Each shoulder reducer of a delta robot hangs under the base plate on this part, which also closes the open end of a plastic motor pod.

Datum: the shoulder axis, x along it from the arm's middle, z up.
- Base plate: underside at z = 41. M6 screws at x = 46 and 86, y = ±38.5; 5 mm dowels at x = 66, y = ±38.5.
- Reducer: face at x = 36, pilot 60 mm and 14 mm long, four M5 on a 72 mm circle, foot 62 mm square.
- Arm hub: turns with its face at x = 19.
- Pod, inside: floor at z = −36, walls at y = −47 and 97 at z = 56, leaning in 1° downward; floor corners R31 and R21. M4 screws at x = 29: one through the −y wall at z = 28, one through the floor at y = 50.
- A 5 mm gauge pin enters from the arm side at y = 34.4, z = −18.3.
- Stall torque 64 N·m; 300 a year.

The reducer's place decides where the arm turns, so bore, dowel holes and top face are machined in one piece of 6061, then anodised.

An upright plate, 14 mm thick, matches the length of the reducer's pilot. It starts at x = 22, 3 mm clear of the turning hub, and the four M5 heads are sunk 5.5 mm so that they don't stand out.

Two cheeks run back under the base plate to x = 96 and take the M6 screws and dowels. They are 13 mm wide and pass the reducer's foot with 1 mm to spare on each side. At stall the screw rows share 64 / 0.077 = 830 N a row.

The plate's outline follows the pod's inside with 0.3 mm of play at the −y wall and 0.6 mm at the other. Its lower corners are R34 and R24, larger than the pod's own, so they never ride on the formed radii. Tapped holes in its edges hold the pod.

CAD program (CadQuery, mm):

```python
"""Reducer bracket."""

import math
import cadquery as cq


def sind(angle):
    return math.sin(math.radians(angle))


def cosd(angle):
    return math.cos(math.radians(angle))


def tand(angle):
    return math.tan(math.radians(angle))


def polar(radius, angle):
    return radius * cosd(angle), radius * sind(angle)


SHOULDER_R = 150
ARM_UP = 19  # the tube's angle at home
PITCH = {2: 0.4, 3: 0.5, 4: 0.7, 5: 0.8, 6: 1, 8: 1.25, 10: 1.5}
CLEAR = {2: 2.4, 3: 3.4, 4: 4.5, 5: 5.5, 6: 6.6, 8: 9, 10: 11}
CORE = {2: 1.6, 3: 2.5, 4: 3.3, 5: 4.2, 6: 5, 8: 6.8, 10: 8.5}
RUN_OUT = 3  # pitches that a blind hole is drilled past its thread
LEAD = 0.5  # lead-in chamfers
PLATE_T, PLATE_Z = 15, 41
FLOOR_Z = PLATE_Z + PLATE_T
WING_R = 200
WALL = 3
DRAFT = 1  # of the formed covers, from their rims
POD_BOTTOM = -39
POD_OUTER = SHOULDER_R - WING_R
POD_KNEE = (145, 100)
POD_BILGE = 34
POD_INNER_BILGE = 24
POD_PLAY = 0.3
POD_ROOM = WALL + POD_PLAY  # from a pod's outside to what lies in it
POD_SCREW_Z = 28
FLOOR_SCREW_Y = 50
BRACKET_X, BRACKET_T, BRACKET_END = 22, 14, 96
BRACKET_BOTTOM = POD_BOTTOM + WALL  # the pod's floor is screwed against it
CHEEK_W, CHEEK_H, CHEEK_Y = 13, 30, 38.5
BRACKET_SCREWS = [(x, y) for x in (46, 86) for y in (-CHEEK_Y, CHEEK_Y)]
BRACKET_DOWELS, DOWEL_D, DOWEL_DEPTH = [(66, -CHEEK_Y), (66, CHEEK_Y)], 5, 10.5
GEAR_X = BRACKET_X + BRACKET_T
ARM_GEAR_PILOT, ARM_GEAR_CIRCLE = 60, 72
GAUGE_R, GAUGE_ANGLE, GAUGE_D, GAUGE_DEPTH = 39, -9, 5, 8  # a pin through the hub's tail into the bracket holds the arm at home while its encoder's zero is stored
CAP_BORE = 9.5


def hole(points):
    """What a tool takes out below z = 0, from (diameter, depth)."""
    profile = [(0, 0)] + [(d / 2, -z) for d, z in points]
    return cq.Workplane("XZ").polyline(profile).close().revolve(360, (0, 0, 0), (0, 1, 0)).val()


def reamed(d, depth):
    pilot = d - 0.2
    return hole([(d + 0.6, 0), (d, 0.3), (d, depth), (pilot, depth), (pilot, depth + 1), (0, depth + 1 + 0.3 * pilot)])


def tapped(m, depth):
    floor = depth + RUN_OUT * PITCH[m]
    return hole([(m, 0), (m, depth), (CORE[m], depth), (CORE[m], floor), (0, floor + 0.3 * CORE[m])])


def at_points(tool, workplane):
    """The tool at each point of a workplane."""
    return workplane.eachpoint(lambda loc: tool.moved(loc), True)


def on_outer_wall(x, z):
    """A workplane on the pod's formed outer wall: z faces out and y up."""
    down = FLOOR_Z - z
    origin = (x, POD_OUTER + down * sind(DRAFT), FLOOR_Z - down * cosd(DRAFT))
    return cq.Workplane(cq.Plane(origin, (1, 0, 0), (0, -cosd(DRAFT), -sind(DRAFT))))


POD_SCREW_X = BRACKET_X + BRACKET_T / 2
GAUGE_AT = polar(GAUGE_R, GAUGE_ANGLE - ARM_UP)
GEAR_SUNK = 5.5

# It fills the pod's open end, clear of the formed corners.
outer, inner = POD_OUTER + POD_ROOM, POD_KNEE[1] - POD_ROOM - POD_PLAY
corners = [
    (y + side * (FLOOR_Z - z) * tand(DRAFT), z)
    for y, side, z in (
        (outer, 1, BRACKET_BOTTOM),
        (inner, -1, BRACKET_BOTTOM),
        (inner, -1, PLATE_Z),
        (outer, 1, PLATE_Z),
    )
]
bracket = cq.Workplane("YZ", origin=(BRACKET_X, 0, 0)).polyline(corners).close().extrude(BRACKET_T)
for corner, radius in zip(corners, (POD_BILGE, POD_INNER_BILGE)):
    bracket = bracket.edges(cq.selectors.NearestToPointSelector((POD_SCREW_X, *corner))).fillet(radius)

gear_face = cq.Workplane("YZ", origin=(GEAR_X, 0, 0))
cheeks = (
    gear_face
    .pushPoints([(y, PLATE_Z - CHEEK_H / 2) for y in (-CHEEK_Y, CHEEK_Y)])
    .rect(CHEEK_W, CHEEK_H)
    .extrude(BRACKET_END - GEAR_X)
)
front = cq.Workplane("ZY", origin=(BRACKET_X, 0, 0))  # its points are (z, y)
top = cq.Workplane("XY", origin=(0, 0, PLATE_Z))
pod_floor = cq.Workplane("YX", origin=(POD_SCREW_X, FLOOR_SCREW_Y, POD_BOTTOM))

bracket = (
    bracket.union(cheeks)
    .copyWorkplane(gear_face)
    .pushPoints([(0, 0)])
    .hole(ARM_GEAR_PILOT, BRACKET_T)
    .edges(cq.selectors.NearestToPointSelector((GEAR_X, 0, 0)))
    .chamfer(LEAD)
    .copyWorkplane(front)
    .polarArray(ARM_GEAR_CIRCLE / 2, 45, 360, 4)
    .cboreHole(CLEAR[5], CAP_BORE, GEAR_SUNK, BRACKET_T)
    .cut(at_points(reamed(GAUGE_D, GAUGE_DEPTH), front.pushPoints([GAUGE_AT[::-1]])))
    .cut(at_points(tapped(6, 14), top.pushPoints(BRACKET_SCREWS)))
    .cut(at_points(reamed(DOWEL_D, DOWEL_DEPTH), top.pushPoints(BRACKET_DOWELS)))
)
for wall in (on_outer_wall(POD_SCREW_X, POD_SCREW_Z), pod_floor):
    bracket = bracket.cut(at_points(tapped(4, POD_ROOM + 8), wall.pushPoints([(0, 0)])))

result = bracket
```
